Closes the oil-filled gear case of a steered drive wheel and carries the outer bearing of the wheel shaft. Lengths are from the case's face, outward positive.

- Case: bore 248, 10 deep; face 284 across, with eight M8 threads on a 266 circle, the first at 22.5 degrees from horizontal.
- Bearing: tapered roller, outer ring 100 across. The back of that ring must be held at +27.
- The shaft ends at +42. Its lock nut is 70 across.
- Load when the loaded wheel is dragged sideways: 29 kN across the axis, or 20 kN across with 22 kN outward along it.
- The shaft axis is 171.5 above the floor; stay 25 clear of it. The unit swings about a vertical axis at -175; stay within 250 of that.
- Oil must stay in, and must be drained here.

We need 60 a year.

Everything that matters here is round and on one axis, so the cover is turned from S355 and then drilled. Register and bearing seat can be cut in one clamping, which keeps the bearing true to the case.

The register is 247.92 across and 8 long. A groove in it holds a 243 x 3 O-ring. The flange is 284 by 14, as wide as the case's face, and stays 29.5 above the floor.

The bearing seat is bored to 99.96, a press fit for the outer ring, and ends at +27 in a shoulder 6 wide that takes the outward thrust. Spread over eight M8 screws, 22 kN is 2.8 kN each.

Behind the shoulder an 88 mm room clears the lock nut, and the floor lies 2 beyond the shaft's end. The hub outside tapers from 136 to 112, so the wall round the bearing is still about 14 thick at the shoulder. A drain thread, M12 x 1.5, sits 100 below the axis.

The model, in FreeCAD:

```python
"""Gear cover."""

import math
import FreeCAD as App
import Part
from FreeCAD import Vector

CLEAR = {3: 3.4, 4: 4.5, 5: 5.5, 6: 6.6, 8: 9, 10: 11, 12: 13.5, 14: 15.5, 20: 22}


def polar(radius, angle, centre=(0, 0)):
    return centre[0] + radius * math.cos(math.radians(angle)), centre[1] + radius * math.sin(math.radians(angle))


def circle_of(count, radius, first=0, centre=(0, 0)):
    return [polar(radius, first + k * 360 / count, centre) for k in range(count)]


CROWN_HUB = (100, 166)
CASE_R = 142
CASE_X = (69, 175)
CAGE_ROOM = (106, 88)
COVER_BEARING = (55, 100, 35)  # 33211
GRIP = 0.04
SHIM = 1
COVER_SEAT = COVER_BEARING[1] - GRIP
COVER_BEARING_X = CROWN_HUB[1] + SHIM
REGISTER_D = 248
COVER_T = 14
COVER_BOLTS, DRAIN_AT = circle_of(8, 133, 22.5), (0, -100)
SHAFT_END = 217
NUT_X = COVER_BEARING_X + COVER_BEARING[2]
O_RING = (243, 3)
O_RING_Z = -4
COVER_INSIDE, COVER_CUP, COVER_FLOOR = (x - CASE_X[1] for x in (COVER_BEARING_X, NUT_X, SHAFT_END + 2))

# (diameter, z) or (diameter, z, chamfer) corners
OUTSIDE = [(REGISTER_D - 0.08, COVER_INSIDE, 1), (REGISTER_D - 0.08, 0), (2 * CASE_R, 0, 0.5), (2 * CASE_R, COVER_T, 3), (136, COVER_T), (112, COVER_FLOOR + 7)]
INSIDE = [(COVER_SEAT, COVER_INSIDE, 1), (COVER_SEAT, COVER_CUP), (CAGE_ROOM[1], COVER_CUP), (CAGE_ROOM[1], COVER_FLOOR), (0, COVER_FLOOR)]


def spun(corners):
    """Revolves (radius, z) corners about z."""
    points = [Vector(r, 0, z) for r, z in corners]
    face = Part.Face(Part.makePolygon(points + points[:1]))
    return face.revolve(Vector(0, 0, 0), Vector(0, 0, 1), 360)


def chamfered(chain, bore=False):
    """The chain's (diameter, z) points with its chamfers worked in."""
    step, points = 1 if bore else -1, []
    full = [(chain[0][0] + step, chain[0][1]), *chain, (chain[-1][0] + step, chain[-1][1])]
    for before, (d, z, *size), after in zip(full, full[1:], full[2:]):
        for other in (before, after) if size else ():
            way = Vector((other[0] - d) / 2, other[1] - z, 0).normalize() * size[0]
            points.append((d + 2 * way.x, z + way.y))
        points += [] if size else [(d, z)]
    return points


def make_gear_cover():
    outside = chamfered(OUTSIDE)
    inside = chamfered(INSIDE, True) + [(0, outside[-1][1])]
    cover = spun([(d / 2, z) for d, z in outside + inside[::-1]])

    d, low, high = O_RING[0], O_RING_Z - 2, O_RING_Z + 2
    groove = spun([(d / 2, low), (d, low), (d, high), (d / 2, high)])

    holes = [Part.makeCylinder(CLEAR[8] / 2, COVER_T, Vector(x, y, 0)) for x, y in COVER_BOLTS]
    drain = Part.makeCylinder(12 / 2, COVER_T + 8, Vector(*DRAIN_AT, -8))
    return cover.cut([groove, drain] + holes)


result = make_gear_cover()
Part.show(result)
```
